- Pinches a 4 mm rope against an anvil when a hoist's rope is let go.
- Datum: its rivet, 6 mm stepping to 5 mm, gripping 20 mm over the jaw.
- It swings on a lever 15.2 mm wide outside and 11.2 mm inside. The anvil's flat face is 20 mm from the rivet. Each side of the lever has a slot, open at its edge, through which the jaw can reach inside; it begins 6.5 mm from the rivet, and its ends let the jaw turn about 44°.
- The lever's pivot is 18 mm from the rivet. Round that pivot stand fixed teeth, reaching about 11 mm from it: one level and outward, one straight down. They lie in two planes, each 2 mm thick, 20 mm apart outside. The jaw must be turned by them, shut at the first and open at the second.
- A spring round the rivet, 7.8 mm across, rests one leg on the jaw.
- Pinch 300 N in use; perhaps 1,900 N in a snatch.
- 60,000 a year, in a damp garage.

Two ears outside the lever and a shoe inside it make a U, 20 mm wide, in 2 mm sheet. At that width the ears lie in the planes of the fixed teeth, so a finger on each ear can ride on them. The shoe is 10 mm wide, 0.6 mm clear of the lever on each side.

The rope meets only the outside of a bend, 5 mm in radius, and a toe that curves away.

In use the pinch acts about 4 mm off the middle of the strip: 1,200 N mm on 6.7 mm³ is 180 MPa, before the rope's drag. A snatch brings about six times that. Mild steel would bend, so the jaw is C45, hardened and tempered; a snatch test must show that this is enough.

It is formed annealed, with inside radii of 3 mm or more and a rounded root at the shoe. The rivet holes lie about 3 mm from the bends, so they are drilled after forming. Powder coat replaces plating, which could embrittle hardened steel.

The model, in OpenSCAD:

```openscad
// Lock jaw.

$fn = 96;

HOUSING_OUT = 20;
HOUSING_T = 2;
AXLE_D = 6;
AXLE_TAIL = 5;
PLAY = 0.3;  // of a rivet in its hole
TOOTH_R = 1.2;
JAW_AT = 18;
JAW_DROP = 11;
JAW_BACK = 1;
JAW_FRONT = 10;
JAW_BOSS = 5.4;
FINGER = [[-1.2, JAW_BOSS, 1], [-1.2, 9, 6], [-3.6, 11.6, TOOTH_R], [-8.3, 7.8, TOOTH_R], [-5.2, 3.5, 2]];  // its R6 flank bears on the level tooth, which shuts the jaw
SHOE_AT = 17.8;  // the rope meets only its bent face
SHOE_L = 12.5;
SHOE_ANGLE = 100;
JAW_R = 3;
TOE_L = 6;
TOE_ANGLE = 45;
TOE_R = 8;
eps = 0.01;

// The point that lies length further on, at angle degrees.
function step(point, length, angle) =
    [point.x + length * cos(angle), point.y + length * sin(angle)];

// The direction from a to b.
function heading(a, b) = atan2(b.y - a.y, b.x - a.x);

// The turn between two directions, from -180 to 180 degrees.
function bend(come, go) = atan2(sin(go - come), cos(go - come));

// The points of an arc that rounds corner c between its neighbours a and b.
function arc(a, c, b) =
    let (
        come = heading(a, c),
        turn = bend(come, heading(c, b)),
        out = turn > 0 ? -90 : 90,
        centre = step(c, c[2] / cos(turn / 2), come + turn / 2 - out),
        n = ceil(abs(turn) * $fn / 360)
    )
    [for (i = [0:n]) step(centre, c[2], come + out + turn * i / n)];

// An outline through corners [x, y] or [x, y, radius].
function rounded(corners) =
    let (n = len(corners))
    [for (i = [0:n - 1])
        each (len(corners[i]) == 3
            ? arc(corners[(i + n - 1) % n], corners[i], corners[(i + 1) % n])
            : [corners[i]])];

// The section of a sheet whose middle runs through corners; each inner one is [x, y, inside radius].
function folded(corners, thickness) =
    let (
        n = len(corners) - 1,
        ways = [for (i = [0:n - 1]) heading(corners[i], corners[i + 1])],
        sides = [for (side = [-1, 1]) [for (i = [0:n])
            let (
                come = ways[max(i - 1, 0)],
                turn = bend(come, ways[min(i, n - 1)]),
                point = step(corners[i], side * thickness / 2 / cos(turn / 2), come + turn / 2 + 90)
            )
            turn == 0 ? point
                : [point.x, point.y, corners[i][2] + (side * turn < 0 ? thickness : 0)]
        ]]
    )
    rounded(concat(sides[0], [for (i = [n:-1:0]) sides[1][i]]));

JAW_FOOT = HOUSING_T + JAW_R + 0.5 - JAW_DROP;
SHOE_W = HOUSING_OUT - 2 * (HOUSING_T + JAW_R);
JAW_EAR = [
    [JAW_FRONT, JAW_FOOT, 2],
    [JAW_FRONT / 2, JAW_BOSS, 5],
    each FINGER,
    [-5.6, -4.2, 4.5],
    [JAW_BACK, JAW_FOOT, TOOTH_R]
];
SHOE_HEEL = [SHOE_AT, HOUSING_T / 2 - JAW_DROP, JAW_R];
SHOE_TOE = [each step(SHOE_HEEL, SHOE_L, SHOE_ANGLE), TOE_R];
SHOE = [[JAW_BACK, SHOE_HEEL.y], SHOE_HEEL, SHOE_TOE, step(SHOE_TOE, TOE_L, SHOE_ANGLE + TOE_ANGLE)];

// a U channel, open upwards
module channel() {
    side = (HOUSING_OUT - HOUSING_T) / 2;
    bottom = HOUSING_T / 2 - JAW_DROP;
    rotate([90, 0, 90])
        linear_extrude(height = 2 * JAW_AT, center = true)
            polygon(folded([[-side, JAW_AT], [-side, bottom, JAW_R], [side, bottom, JAW_R], [side, JAW_AT]], HOUSING_T));
}

// its outline from the side
module outline() {
    rotate([90, 0, 0])
        linear_extrude(height = 2 * HOUSING_OUT, center = true)
            union() {
                polygon(rounded([[JAW_FRONT, -JAW_DROP], each JAW_EAR, [JAW_BACK, -JAW_DROP]]));
                // the root of the shoe
                translate([JAW_FRONT, -JAW_DROP])
                    square([HOUSING_T, JAW_R]);
            }
}

// the shoe's root is rounded on both sides
module notches() {
    for (y = [-SHOE_W, SHOE_W])
        translate([JAW_FRONT + SHOE_W / 2, y, -JAW_DROP - eps])
            linear_extrude(height = JAW_DROP + eps)
                polygon(rounded([for (c = [[-1, -1], [1, -1], [1, 1], [-1, 1]])
                    [c.x * SHOE_W / 2, c.y * SHOE_W / 2, HOUSING_T / 2]]));
}

module shoe() {
    rotate([90, 0, 0])
        linear_extrude(height = SHOE_W, center = true)
            polygon(folded(SHOE, HOUSING_T));
}

module jaw() {
    difference() {
        union() {
            difference() {
                intersection() {
                    channel();
                    outline();
                }
                notches();
            }
            shoe();
        }
        for (rivet = [[AXLE_D, 1], [AXLE_TAIL, -1]])
            rotate([90 * rivet[1], 0, 0])
                cylinder(d = rivet[0] + PLAY, h = HOUSING_OUT);
    }
}

jaw();
```
